A welding carriage grips its rail through a lever. A screw presses on this piece, and a spring behind it passes a set force to the lever. Depths are from the lever's front face.

- The lever has a bore 14 mm wide and 27.5 mm deep, then a 6.1 mm hole through to its back at 32 mm.
- Spring: outside 13.5 mm, inside 8.1 mm, standing on the bore's floor.
- The screw's 6 mm tip pushes the front face from 0 to 1.5 mm deep. The spring must then be 23 mm long and gives 550 N.
- With the screw withdrawn, the face must stay at 0 against about 400 N.
- If pushed 0.3 mm beyond the 1.5, it must stop solidly and take an overload of 1 kN.
- Quantity: 300 a year.

The depths settle most of it. With the face 1.5 mm in and 23 mm of spring above a floor at 27.5 mm, 3 mm remain for the head. It is 13.8 mm across, so it slides in the bore and covers the spring's end.

The solid stop is a shoulder. The stem is 7.5 mm thick inside the spring and steps down to 6 mm at 25.7 mm from the face. Gripped, that shoulder stands 0.3 mm off the floor. It lands on a ring of about 10 mm², so 1 kN gives roughly 100 MPa, which C45 carries easily.

The 6 mm end passes through the lever and has a groove, 5 mm at its root, for an E-clip. The clip lands on the lever's back when the screw is withdrawn and keeps the spring loaded. All of it is round about one axis, so it is turned from bar and blackened.

The part in CadQuery (millimetres):

```python
"""Grip plunger. Its face lies on z = 0. The clip keeps its spring loaded while the grip is open."""

import math
import cadquery as cq

CLIP_GROOVE = 5
CLIP_T = 0.7
LEAD_IN = 0.4  # chamfer on bores and shaft ends
SHOULDER_LEAD_IN = 0.2  # chamfer on the low shoulder of the body
CENTRE_D = 2  # 60 degree centre holes
LEVER_HEAD = (32, 18)  # depth and height round the grip plunger
GRIP_YIELD = 0.3  # so much further in, the plunger's shoulder lands in the lever: the carriage's wheels can't leave the grooves in the rail
PRELOAD_L = 23
PLUNGER_HEAD = (13.8, 3)
PLUNGER_BODY = 7.5
PLUNGER_STEM = 6

HEAD_R, HEAD_END = PLUNGER_HEAD[0] / 2, PLUNGER_HEAD[1]
BODY_R, BODY_END = PLUNGER_BODY / 2, HEAD_END + PRELOAD_L - GRIP_YIELD
STEM_R, STEM_END = PLUNGER_STEM / 2, LEVER_HEAD[0] + 3
CENTRE_DEPTH = CENTRE_D / 2 / math.tan(math.radians(30))
CLIP_SEAT = (LEVER_HEAD[0], LEVER_HEAD[0] + CLIP_T + 0.05)

# Half the section, with the centre hole in the stem's end
plunger = (
    cq.Workplane("XZ")
    .polyline([
        (0, 0),
        (HEAD_R - LEAD_IN, 0),
        (HEAD_R, LEAD_IN),
        (HEAD_R, HEAD_END - LEAD_IN),
        (HEAD_R - LEAD_IN, HEAD_END),
        (BODY_R, HEAD_END),
        (BODY_R, BODY_END - SHOULDER_LEAD_IN),
        (BODY_R - SHOULDER_LEAD_IN, BODY_END),
        (STEM_R, BODY_END),
        (STEM_R, STEM_END - LEAD_IN),
        (STEM_R - LEAD_IN, STEM_END),
        (CENTRE_D / 2, STEM_END),
        (0, STEM_END - CENTRE_DEPTH),
    ])
    .close()
    .revolve(360, (0, 0), (0, 1))
)

clip_groove = (
    cq.Workplane("XY")
    .workplane(offset=CLIP_SEAT[0])
    .circle(PLUNGER_STEM)
    .circle(CLIP_GROOVE / 2)
    .extrude(CLIP_SEAT[1] - CLIP_SEAT[0])
)

result = plunger.cut(clip_groove)
```
